Every joint drive in the robot has a well at its back, where one or two flat leads come out. It needs a lid that can be opened for service.

Frame: output axis at x = y = 0, x toward the tail, z negative toward the back. The well's rim is at z = −12.55, from x = 6 to 21.2, between flanks whose inner faces are at y = ±8.6 and outer faces at ±9.6. Round the motor, at (16.5, −1.5), the rim bulges to a radius of 6.9; the motor ends at z = −12.4. Pilot holes of 1.3 mm are at (8.05, −6.6) and (19.2, 6.6).

Each flank has a notch, 3.2 wide at x = 11.5, open to the back. The leads' moulded stops lie in it up to z = −12.55 and must not climb out when a lead is pulled.

A moving cheek passes at z = −14.6. Yearly need: 340,000.

Between the rim at −12.55 and the cheek at −14.6 there are only 2.05 mm. The lid takes 0.95 of them and ends at z = −13.5, which leaves 1.1 for the cheek to pass. A pan head on a 1.6 mm screw is 1.3 high and would be hit, so the two screws are countersunk flush. Their 2.9 mm sinks leave 0.4 of straight hole below.

It is a flat moulding in PA6-GF30, which stays stiff at this thickness. The outline fills the space between the flanks with 0.2 of room, and a round lobe follows the bulge over the motor, 0.15 clear of its end.

Two tongues, 3.1 wide, run out into the notches to y = ±9.6. They turn each notch into a closed hole, so a pulled lead cannot climb out. Edges have 2° of draft.

The part in CadQuery (millimetres):

```python
"""Lead cover."""

import math
import cadquery as cq

PLAY = 0.05  # between a moulded seat and what lies in it
HALF_W = 9.75
COVER_HALF = 8.45
RAISED = 13.5
RAISED_FROM, RAISED_TO = 6, 21.2
SMALL_CLEAR = 1.8
MOTOR_D = 12
MOTOR_ROOM = 0.1
MOTOR_Y = -1.5
PIN_A_ANGLE = 5
MESHES = [(0.25, 9, 51, -0.5), (0.25, 11, 51, -0.3), (0.3, 9, 43, -0.5), (0.4, 10, 37, -0.5)]  # module, pinion, wheel, the wheel's profile shift
PINION_SHIFT = 0.5
CENTRES = [m * ((small + large) / 2 + PINION_SHIFT + shift) for m, small, large, shift in MESHES]
PIN_A = (CENTRES[3] * math.cos(math.radians(PIN_A_ANGLE)), CENTRES[3] * math.sin(math.radians(PIN_A_ANGLE)))
MOTOR_AT = (PIN_A[0] + math.sqrt(CENTRES[0] ** 2 - (MOTOR_Y - PIN_A[1]) ** 2), MOTOR_Y)
BULGE_R = MOTOR_D / 2 + MOTOR_ROOM + 0.8  # the back of the case swells round the can
LEAD_X, LEAD_W, LEAD_Z = 11.5, 3.2, -10.05  # the lead hole in each flank
LEAD_STOP_T = 1.25
LID_Z, LID_SCREWS, LID_HEAD = LEAD_Z - 2 * LEAD_STOP_T, [(8.05, -6.6), (19.2, 6.6)], 2.8  # the cover that shuts plug and stops in


def make_lead_cover():
    """Lies flush between the flanks; its two tongues close their notches to holes, and hold the leads' stops in."""
    edge, tongue_half = COVER_HALF - 0.05, LEAD_W / 2 - PLAY
    x0, x1 = RAISED_FROM + 0.2, RAISED_TO - 0.03
    depth = -RAISED - LID_Z  # downwards from LID_Z

    outline = cq.Sketch().rect(x1 - x0, 2 * edge).vertices().fillet(0.3)
    plate = (
        cq.Workplane("XY", origin=((x0 + x1) / 2, 0, LID_Z))
        .placeSketch(outline)
        .extrude(depth, taper=2)
    )
    bulge = (
        cq.Workplane("XY", origin=(*MOTOR_AT, LID_Z))
        .circle(BULGE_R - 0.025)
        .extrude(depth, taper=2)
    )
    tongues = (
        cq.Workplane("XY", origin=(LEAD_X, 0, LID_Z))
        .rect(2 * tongue_half, 2 * (HALF_W - 0.15))
        .extrude(depth, taper=2)
    )
    screw_holes = (
        cq.Workplane("XY", origin=(0, 0, LID_Z))
        .pushPoints(LID_SCREWS)
        .circle(SMALL_CLEAR / 2)
        .extrude(depth)
    )
    screw_heads = (
        cq.Workplane("XY", origin=(0, 0, -RAISED))
        .pushPoints(LID_SCREWS)
        .eachpoint(
            cq.Solid.makeCone((LID_HEAD + 0.1) / 2, SMALL_CLEAR / 2, (LID_HEAD + 0.1 - SMALL_CLEAR) / 2),
        )
    )
    return plate.union(bulge).union(tongues).cut(screw_holes).cut(screw_heads.combine())


result = make_lead_cover()
```
